- The job: close a palm-sized robot cockroach from above and look like its back and head. 300,000 a year.
- Datum: floor under the tail, x toward the nose, z up.
- It sits on the lower shell (x 1.8 to 44, waist 11 mm) at z 10.6, over a lip 0.6 mm high and 0.5 mm in from the edge, and stays shut for good. Pegs, 1.2 mm across: (3.45, 0), 2 mm high; (34.5, ±3.95), 1.5 mm high. A fourth, (41.8, 0), 1 mm high, holds only the cover and needs room in the head.
- It must press on the motor's rubber sleeve, whose flat top is at z 11.05 from x 27.9 to 35.9.
- It must keep the switch down: back at z 10.0, x 23.1, ends at y ±4.05. A thumb can lift one end with 7 N.
- The cell below reaches z 14.6 at x 13.9 and must not ride up.
- The boss for the door's screw, 3 mm across, rises to z 12.2 at (6.5, 0) and needs room.
- A soft cover is stretched over its sides. The cover's yellow rim has an eye, 2.8 mm across, round each peg just under the seam, and this shell must shut the eyes in. The toy shakes at 130 Hz.

A glossy, shaped back at this volume means injection-moulded ABS, 1 mm thick, with all its working features inside. It is cemented over the lip. Hexagon sockets, 1.12 mm across flats, let the 1.2 mm pegs crush in and hold the joint while it sets.

Two feet, 1 mm square, end 0.05 mm above the switch. About 0.75 mm² of each lies over the switch's back, so at 7 N a foot sees 9 MPa, which ABS carries easily. One rib comes down to z 11.0 and squeezes the sleeve by 0.05 mm. It is 1.05 mm thick, so the skin over it is thickened to 1.8 mm at the neck's ridge to avoid a sink mark. The skin has that thickness only from about x 32.2 forward: at x 31.4 the back's hollow leaves about 1.2 mm, and a rib there would likely leave a mark. So the rib runs from x 32.4 to 34.4. Its middle, x 33.4, lies between the lower shell's two cradles, at x 29.3 and 34.5, so it presses the sleeve into both. The stops over the cell end 0.25 mm above it and sit where the cover's wings hide them.

The five studs along the back are domes on short stems, because full balls would not leave the mould.

The part in build123d (millimetres):

```python
"""Upper shell."""

import functools
import math
from build123d import *

BULGE_Z = 2  # underside of the cell door
RIM_Z = 9.5  # underside of the yellow rim
SEAM_Z = 10.6  # seam between the shells, and the cover's ledge
BAND_Z = 11.6  # wings and head lean in from here
WALL = 1
RIB = 0.95  # at the tip: as thin as will fill in ABS
RIB_DRAFT = 0.6
FIT = 0.2  # clearance between two mouldings, or across a moulded pocket
PLAY = 0.05
LEAD_IN = 0.3
OVERRUN = 20  # cutters and ribs run out this far
TRIM = 0.1  # lofts run this far past the face that ends them
BACK_ROWS = [
    (1.4, 3.3, 12.6, 2, 1, 13.5),
    (2.9, 4.7, 13.3, 3.3, 1.4, 13.9),
    (5.1, 6.1, 14.4, 4.6, 1.7, 14.5),
    (8, 7.1, 15.7, 5.3, 1.9, 15.3),
    (11.5, 7.6, 16.8, 5.5, 1.9, 16.1),
    (15, 7.9, 17.4, 5.7, 1.9, 16.7),
    (18.5, 8.1, 17.7, 5.9, 1.9, 17.2),
    (22, 8.1, 17.6, 6, 2, 17.4),
    (25, 8.1, 17.1, 6, 2.4, 17.4),
    (28, 8, 16.2, 5.9, 3.1, 16.9),
    (31, 7.8, 14.7, 5.9, 4.2, 15.5),
    (33.3, 7.4, 13.1, 5.9, 5.1, 13.7),
    (34.9, 7, 12, 6.1, 5.8, 12.2),
]
WING_T = 1  # at the crest
SHOULDER_CURVE = [(0, 0), (0.03, 0.76), (0.3, 0.98), (1, 1)]  # control points of the shoulder under the cover's wing, from the seam to the foot of the spine, as shares inward and upward
STUD_D = 1.4
STUD_X = 2.7
STUD_PITCH = 5.4
STUD_COUNT = 5
STUD_STEM = 0.25  # a dome on a short stem, since a ball would not leave the mould
HEAD_X = 37.6  # the crown
HEAD_CHEEK = [(33.2, 0), (33.7, 3.6), (34.8, 6), (36.3, 6.9), (39.2, 6.5), (42.6, 4.9)]
HEAD_FACE = [(44.2, 2.7), (43.8, 0)]  # corner and hollow middle of the face
HEAD_ROWS = [  # z, and the share of the base that is left behind the crown, ahead of it and across
    (BAND_Z, 1, 1, 1),
    (13.4, 0.93, 0.84, 0.87),
    (15.1, 0.77, 0.59, 0.66),
    (16.4, 0.52, 0.37, 0.44),
    (17.2, 0.27, 0.21, 0.24),
    (17.5, 0.07, 0.07, 0.07),
]
NECK_X = 30.5
NECK_TOP = 15.2
NECK_W = 5  # half width at the band
NECK_SKIN = 1.8  # at the ridge, from x 32.2 forward: the rib below is 0.6 of it, and leaves no sink mark; behind that the back's hollow thins the skin
NECK_FLANK = (0.5, 0.66)  # a point of its flank, as shares across and upward
WAIST_X = 21
FLANGE_SIDE = [(1.8, 1.6), (3, 2.9), (5.1, 4.1), (7, 4.7), (WAIST_X, 5.5), (26, 5.5), (34.4, 5.2), (36.4, 6.4), (39.2, 6), (42.4, 4.5), (44, 2.4)]
FLANGE_R = 1.4
SCREW_X = 6.5
BOSS_D = 3
CELL_D = 11.6
CELL_H = 5.4
CELL_X = 13.9
CELL_Z = BULGE_Z + WALL + CELL_D / 2
BAY_TOP = CELL_Z + CELL_D / 2 + 0.25
SWITCH_X = 23.1
KNOB_Z = 1.5
KNOB_L = 5
SWITCH_H = 3.5
SWITCH_SEAT_Z = KNOB_Z + KNOB_L
SWITCH_BASE_Z = SWITCH_SEAT_Z + SWITCH_H
FOOT_AT = (SWITCH_X + 0.8, 3.8)  # the upper shell's feet on the switch
FOOT_W = 1
MOTOR_X = 27.9  # rear face
MOTOR_Z = 8.6
CAN_L = 8
SLEEVE_W = 4.9
SQUEEZE = 0.05  # on each flat as moulded; stretched on the can it is 0.08, a sixth of the wall, and lifts the upper shell with under 3 N
CRADLE_X = (MOTOR_X + 1.4, MOTOR_X + CAN_L - 1.4)
HOLD_DOWN_X = (32.4, 34.4)  # the rib that presses the sleeve into both cradles; it starts where the neck's skin is full
HOLD_DOWN_T = 1.05
SEAM_LAND = 0.5  # outside the lip
SEAM_LIP_H = 0.6
SEAM_LIP_X = (6, 42.2)
SEAM_LIP_DRAFT = 5  # which also leads the upper shell on
PEG_D = 1.2
TAIL_PEG = (3.45, 0, 180, 2)  # x, y, the way to the rim, and height above the seam
NECK_PEGS = [(CRADLE_X[1], s * 3.95, s * 90, 1.5) for s in (1, -1)]
PRESSED_PEGS = [TAIL_PEG, *NECK_PEGS]
SOCKET_AF = PEG_D - 0.08
SOCKET_BOSS_D = 3
EYE_D = 2.8
MIN_Z = (Align.CENTER, Align.CENTER, Align.MIN)
MAX_Z = (Align.CENTER, Align.CENTER, Align.MAX)
UP, DOWN = (0, 0, 1), (0, 0, -1)


def tan(degrees):
    return math.tan(math.radians(degrees))


def flipped(points):
    """The other half of a plan, running back."""
    return [(x, -y) for x, y in reversed(points) if y]


def between(start, end, shares):
    return [(start[0] + (end[0] - start[0]) * u, start[1] + (end[1] - start[1]) * v) for u, v in shares]


def hit(body, origin, direction):
    """Where a ray leaves the body."""
    return max((p for p, _ in body.find_intersection_points(Axis(origin, direction))), key=Vector(direction).dot)


def back_section(x, wide, crest, shell, spine, top, inset=0):
    """Across the upper shell: a shoulder under each wing and the flat spine between them."""
    shell, spine, low, foot, top = shell - inset, spine - inset, SEAM_Z - 3 * TRIM - inset, crest - WING_T - inset, top - inset
    with BuildSketch(Plane.YZ.offset(x)) as section:
        with BuildLine():
            for s in (1, -1):
                Bezier(*between((s * shell, low), (s * spine, foot), SHOULDER_CURVE))
            Polyline((spine, foot), (spine - PLAY, top), (PLAY - spine, top), (-spine, foot))
            Line((-shell, low), (shell, low))
        make_face()
    return section.sketch


def head_section(z, behind=1, ahead=1, across=1, inset=0):
    """Round cheeks, a facet on each side and the hollow face."""
    rear, front, side = HEAD_X - HEAD_CHEEK[0][0], HEAD_FACE[0][0] - HEAD_X, max(y for _, y in HEAD_CHEEK)

    def shrunk(x, y):
        share = behind * (1 - inset / rear) if x < HEAD_X else ahead * (1 - inset / front)
        return HEAD_X + (x - HEAD_X) * share, y * across * (1 - inset / side)

    cheek, (corner, middle) = [shrunk(*p) for p in HEAD_CHEEK], [shrunk(*p) for p in HEAD_FACE]
    round_back = flipped(cheek) + cheek
    with BuildSketch(Plane.XY.offset(z - inset)) as section:
        with BuildLine():
            Spline(*round_back)
            Line(cheek[-1], corner)
            ThreePointArc(corner, middle, (corner[0], -corner[1]))
            Line((corner[0], -corner[1]), round_back[0])
        make_face()
    return section.sketch


def flange_plan(z, inset=0):
    """The lower shell's top, which closes head and tail from below."""
    with BuildSketch(Plane.XY.offset(z)) as plan:
        Polygon(*(FLANGE_SIDE + flipped(FLANGE_SIDE))[::-1], align=None)
        if inset:
            offset(amount=-inset, kind=Kind.INTERSECTION)
        fillet(plan.vertices(), FLANGE_R - inset)
    return plan.sketch


def seam_lip(gap=0):
    """The lip along the seam, which stops short of the cover's eyes; with a gap, the rebate for it."""
    high = SEAM_LIP_H + gap
    with BuildPart() as lip:
        loft([flange_plan(SEAM_Z, SEAM_LAND - gap), flange_plan(SEAM_Z + high, SEAM_LAND - gap + high * tan(SEAM_LIP_DRAFT))], ruled=True)
        extrude(flange_plan(SEAM_Z, WALL + 2 * gap), high, dir=UP, mode=Mode.SUBTRACT)
        with Locations((sum(SEAM_LIP_X) / 2, 0, SEAM_Z)):
            Box(SEAM_LIP_X[1] - SEAM_LIP_X[0] + 4 * gap, OVERRUN, OVERRUN, mode=Mode.INTERSECT)
        with Locations((NECK_PEGS[0][0], 0, SEAM_Z)):
            Box(EYE_D + WALL - 4 * gap, OVERRUN, OVERRUN, mode=Mode.SUBTRACT)
    return lip.part


def back_body(inset=0):
    """Back, neck and head as one lump; with an inset, the hollow inside."""
    wide, low, top = NECK_W - inset, BAND_Z - 2 * TRIM - 1.2 * inset, NECK_TOP - NECK_SKIN * inset / WALL
    rows = BACK_ROWS
    if inset:  # the hollow stops short of both ends, and lies deeper where the spine is steep
        rows = [(*row[:5], row[5] - inset * (math.hypot(1, (b[5] - a[5]) / (b[0] - a[0])) - 1)) for a, row, b in zip(rows, rows[1:], rows[2:])]
    flank = (wide * NECK_FLANK[0], low + (top - low) * NECK_FLANK[1])
    with BuildPart() as body:
        loft([back_section(*row, inset) for row in rows])
        loft([head_section(*row, inset) for row in HEAD_ROWS])
        extrude(head_section(BAND_Z, inset=inset), BAND_Z - RIM_Z, dir=DOWN)
        with BuildSketch(Plane.YZ.offset(NECK_X)):
            with BuildLine():
                Spline((-wide, low), (-flank[0], flank[1]), (0, top), flank, (wide, low))
                Line((wide, low), (-wide, low))
            make_face()
        extrude(amount=HEAD_X - WALL - NECK_X)
        split(bisect_by=Plane.XY.offset(SEAM_Z))
    return body.part


@functools.cache
def upper_outside():
    with BuildPart() as outside:
        add(back_body())
        for foot in [hit(outside.part, (STUD_X + k * STUD_PITCH, 0, SEAM_Z), UP) for k in range(STUD_COUNT)]:
            with BuildSketch(Plane.XZ.shift_origin(foot)):
                with BuildLine():
                    dome = CenterArc((0, STUD_STEM), STUD_D / 2, 0, 90)
                    Polyline(dome @ 1, (0, -WALL / 2), (STUD_D / 2, -WALL / 2), dome @ 0)
                make_face()
            revolve(axis=Axis(foot, UP))
    return outside.part


@functools.cache
def upper_room():
    """The hollow of the upper shell with its rebate and sockets, less ribs and bosses."""
    with BuildPart() as room:
        add(back_body(WALL))
        # the wall stands on the whole width of the lower one
        loft([flange_plan(SEAM_Z, WALL), flange_plan(SEAM_Z + CELL_D, WALL + CELL_D * tan(RIB_DRAFT))], ruled=True, mode=Mode.INTERSECT)
        with BuildSketch(Plane.XY.offset(MOTOR_Z + SLEEVE_W / 2 - SQUEEZE)):  # one rib, under the neck's ridge, squeezes the motor's sleeve
            with Locations((sum(HOLD_DOWN_X) / 2, 0)):
                Rectangle(HOLD_DOWN_X[1] - HOLD_DOWN_X[0], HOLD_DOWN_T)
        extrude(amount=CELL_H, taper=-RIB_DRAFT, mode=Mode.SUBTRACT)
        with BuildSketch(Plane.XY.offset(BAY_TOP)):  # a stop over each edge of the cell, under the wings
            with Locations((CELL_X, CELL_H / 2), (CELL_X, -CELL_H / 2)):
                Rectangle(RIB, 2 * WALL)
        extrude(amount=WALL, taper=-RIB_DRAFT, mode=Mode.SUBTRACT)
        with BuildSketch(Plane.XY.offset(SEAM_Z)):  # ribs over the switch, and the sockets' bosses
            with Locations(*[Location((x, y), way) for x, y, way, _ in PRESSED_PEGS]):
                with Locations((SOCKET_BOSS_D / 2, 0)):
                    SlotCenterToCenter(SOCKET_BOSS_D, SOCKET_BOSS_D)
            with Locations((SCREW_X, 0)):  # room for the screw's boss
                Rectangle(BOSS_D + FIT, OVERRUN, mode=Mode.SUBTRACT)
            with Locations(*[(FOOT_AT[0], s * (FOOT_AT[1] + FOOT_W / 2)) for s in (1, -1)]):
                Rectangle(FOOT_W, 2 * FOOT_W)
        extrude(amount=CELL_H, taper=-RIB_DRAFT, mode=Mode.SUBTRACT)
        add(seam_lip(PLAY))
        for x, y, _, height in PRESSED_PEGS:
            with BuildSketch(Plane.XY.offset(SEAM_Z)):
                with Locations((x, y)):
                    RegularPolygon(SOCKET_AF / 2, 6, major_radius=False)
            extrude(amount=height + FIT)
            with Locations((x, y, SEAM_Z)):
                Cone(PEG_D / 2 + LEAD_IN / 2, PEG_D / 2 - LEAD_IN / 2, LEAD_IN, align=MIN_Z)
    return room.part


@functools.cache
def upper_feet():
    """Two feet below the seam, which keep the switch in its pocket."""
    with BuildPart() as feet:
        with Locations(*[(x, y, SEAM_Z) for x, y in (FOOT_AT, *flipped([FOOT_AT]))]):
            Box(FOOT_W, FOOT_W, SEAM_Z - SWITCH_BASE_Z - PLAY, align=MAX_Z)
    return feet.part


with BuildPart() as shell:
    add(upper_outside())
    add(upper_room(), mode=Mode.SUBTRACT)
    add(upper_feet())

result = shell.part
```
